- Job: a smooth liner between the wearer's foot and the rigid foot shell of a leg brace. It spreads pressure, and the foot must get into it easily.
- Datum: x toward the heel from the ankle axis, y toward the other leg, z up from the floor.
- Foot: supplied as a scan; heel at x = 73, toes near x = -200, about 83 mm wide at the forefoot.
- Below: a force pad on the shell's sole, its top at z = 4.2 from the heel to x = -65, rising to about 6.2 at x = -105.
- Outer side: a flat steel plate, its face at y = -48.5. From about z = 69 up, the ankle joint's fork stands further in, to y = -44, and swings 10° each way about the ankle axis.
- Inner side: shell wall at about y = 40, leaning in to about y = 39 at two nut flanges, which stand 0.8 mm proud.
- Behind: shell at x = 80; a 3.6 mm cable runs down inside it.
- Sweat, -10 to 50 °C. The shell carries the loads.
- 300 a year.

The shell outside gives the stiffness, so this piece can be thin and soft: 1.5 mm of LDPE. Its sides curl in over the instep, so that they wrap the foot, and they must bend open to let it in.

That curl doesn't lock the boot on a solid foot model: flaps that bend open for the foot also bend open off the model. So I drape a heated LDPE sheet round the model, join it along the instep and draw it down by vacuum. Then I cut it open at the instep and the toe and peel it off. The sheet starts thicker than 1.5 mm, because it stretches.

The outer face reaches y = -48.5 at its widest, no further than the steel plate's face. Beside the ankle joint's fork it stays inside y = -43, at least 1 mm clear. On the inner side it reaches y = 37.5 and clears the nut flanges by about 0.6 mm. Behind the heel it ends at x = 74.5, which leaves about 5.5 mm for the cable. Round the ankle the walls rise to z = 128, and behind the heel the edge drops to about z = 85.

CAD program (build123d, mm):

```python
"""Inner boot."""

import math
from build123d import *

BOOT_WALL = 1.5
BOOT_ROWS = [
    (-204, 33, -204, 60, -6, (8, -30, -24), (10, 28, 24), 0.50),
    (-145, 14.5, -145, 62, -4, (11, -35, -22), (13, 27.5, 20), 0.70),
    (-105, 8, -103, 70, -6, (11, -46, -20), (14, 34, 12), 0.74),
    (-65, 6, -68, 80, -7, (10, -47, -20), (17, 36, 12), 0.75),
    (-25, 6, -48, 92, -8, (11, -46, -23), (21, 36, 17), 0.75),
    (15, 6, -38, 104, -10, (14, -45, -27), (25, 36, 23), 0.73),
    (47, 6, -33, 114, -13, (22, -43, -29), (46, 36, 26), 0.64),
    (66, 16, -31, 120, -13, (33, -42, -30), (68, 36, 27), 0.56),
    (73, 36, -30, 125, -13, (39, -42, -30), (76, 36, 27), 0.53),
    (69, 60, -30, 130, -12, (42, -41, -30), (68, 36, 27), 0.52),
    (57, 92, -30, 134, -8, (38, -39, -30), (44, 36, 27), 0.55),
    (47, 135, -30, 138, -2, (30, -35, -30), (30, 36, 27), 0.58)]
BOOT_TRIM = [(-104, 63, 40), (-58, 74, 50), (-30, 98, 30), (-22, 128, 10), (36, 128, 24), (60, 84, 10), (100, 82, 0), (100, 0, 0), (-202, 0, 0)]
BOOT_TRIM_OUT, BOOT_TRIM_IN = [(-202, 35, 0), (-140, 18, 16)], [(-202, 35, 0), (-130, 35, 20)]
BOOT_TOE = [(110, -70), (110, 60), (-110, 60), (-207, 27, 24), (-176, -21, 60), (-95, -70)]
FOOT_SPLIT = -1


def corners(points, close):
    """A polyline through (x, y) or (x, y, corner radius)."""
    radii = [p[2] if len(p) > 2 else 0 for p in points]
    with BuildLine() as line:
        if any(radii):
            FilletPolyline([tuple(p[:2]) for p in points], radius=radii if close else radii[1:-1], close=close)
        else:
            Polyline([p[:2] for p in points], close=close)
    return line.wire()


def filled(wire, plane):
    face = Face(wire)
    return plane * (face if face.normal_at().Z > 0 else -face)


def contour(points, plane=Plane.XY):
    return filled(corners(points, True), plane)


def moved_out(points, by, close=False):
    """A counter-clockwise polygon with each side moved outward."""
    points, out = [Vector(p) for p in points], []
    for k, p in enumerate(points):
        before = (p - points[k - 1] if k or close else points[1] - p).normalized()
        after = (points[(k + 1) % len(points)] - p).normalized() if close or k + 1 < len(points) else before
        mitre = (before + after) / (1 + before.dot(after))
        out.append(p + Vector(mitre.Y, -mitre.X) * by)
    return out


def even(rows, count):
    """Rows at even steps along the keel, on curves that never overshoot the given ones."""
    flat = [(*r[:5], *r[5], *r[6], r[7]) for r in rows]
    steps = [math.dist(a[:2], b[:2]) for a, b in zip(flat, flat[1:])]
    rates = [[(v - u) / h for u, v in zip(a, b)] for a, b, h in zip(flat, flat[1:], steps)]
    slopes = [rates[0], *([2 * p * q / (p + q) if p * q > 0 else 0 for p, q in zip(a, b)] for a, b in zip(rates, rates[1:])), rates[-1]]
    out = []
    for i in range(count):
        s, k = i * sum(steps) / (count - 1), 0
        while k < len(steps) - 1 and s > steps[k]:
            s, k = s - steps[k], k + 1
        t, h = s / steps[k], steps[k]
        out.append([(1 + 2 * t) * (1 - t) ** 2 * a + t * (1 - t) ** 2 * h * p + t * t * (3 - 2 * t) * b + t * t * (t - 1) * h * q
                    for a, b, p, q in zip(flat[k], flat[k + 1], slopes[k], slopes[k + 1])])
    return out


def leg_curves(row, rates, by, draft):
    """One U-shaped section, grown outward: side, round, round, side."""
    kx, kz, rx, rz, mid, *sides, full = row
    keel, up = Vector(kx, 0, kz), Vector(rx - kx, 0, rz - kz)
    high, up, halves = up.length, up.normalized(), []
    for way, (deep, y, rim) in ((-1, sides[:3]), (1, sides[3:])):
        flare = way * max(way * (rim - y), 0) / (high - deep)
        rise, foot = 0.7 * (high - deep), y - flare * deep
        halves.append([(rim, high), (y + flare * rise, deep + rise), (y, deep), (y - flare * deep * full, deep * (1 - full)), (mid + (foot - mid) * full, 0)])
    poles = [*halves[0], (mid, 0), *halves[1][::-1]]
    keel_way, widening = Vector(rates[0], 0, rates[1]), [rates[6]] * 5 + [rates[4]] + [rates[9]] * 5
    moved = moved_out(poles, by)
    for k, anchor in ((3, 2), (4, 5), (6, 5), (7, 8)):  # a fuller round keeps the wall's thickness in the corner
        moved[k] += (moved[k] - moved[anchor]).normalized() * by / 4
    for k, (p, q) in enumerate(zip(poles, moved)):
        rise = (q.Y - p[1]) / keel_way.cross(up).length
        poles[k] = keel + (0, q.X + widening[k] * rise * keel_way.dot(up), 0) + up * (p[1] + rise)
    if draft:
        angle, opens, neutral = draft
        poles[7:] = [p + (0, math.tan(math.radians(angle)) * (p.dot(Vector(opens)) - neutral), 0) for p in poles[7:]]
    return [Edge.make_bezier(*poles[a:b]) for a, b in ((0, 3), (2, 6), (5, 9), (8, 11))]


def leg_loft(rows, outer, inner=None, draft=None):
    """The leg model grown by outer; with inner, only the layer between the two."""
    rows, wires = even(rows, 2 * len(rows) + 2), []
    for k, row in enumerate(rows):
        a, b = rows[max(k - 1, 0)], rows[min(k + 1, len(rows) - 1)]
        rates = [(v - u) / math.dist(a[:2], b[:2]) for u, v in zip(a, b)]
        out = leg_curves(row, rates, outer, draft)
        if inner is None:
            wires.append(Wire([*out, Edge.make_line(out[-1] @ 1, out[0] @ 0)]))
        else:
            back = leg_curves(row, rates, inner, draft)
            wires.append(Wire([*out, Edge.make_line(out[-1] @ 1, back[-1] @ 1), *back[::-1], Edge.make_line(back[0] @ 0, out[0] @ 0)]))
    return Solid.make_loft(wires)


def trim_body(outer_side, inner_side, split):
    """What stays of a shell: one trim line for each side of the leg."""
    with BuildPart() as keep:
        extrude(contour(outer_side, Plane.XZ.offset(-split)), amount=100)
        extrude(contour(inner_side, Plane.XZ.offset(-split)), amount=-100)
    return keep.part


# Its flaps close over the instep, so it is formed round a foot model as a closed skin, cut open and peeled off
with BuildPart() as boot:
    add(leg_loft(BOOT_ROWS, BOOT_WALL, 0))
    add(trim_body(BOOT_TRIM + BOOT_TRIM_OUT, BOOT_TRIM + BOOT_TRIM_IN, FOOT_SPLIT), mode=Mode.INTERSECT)
    extrude(contour(BOOT_TOE), amount=150, mode=Mode.INTERSECT)

result = boot.part
```
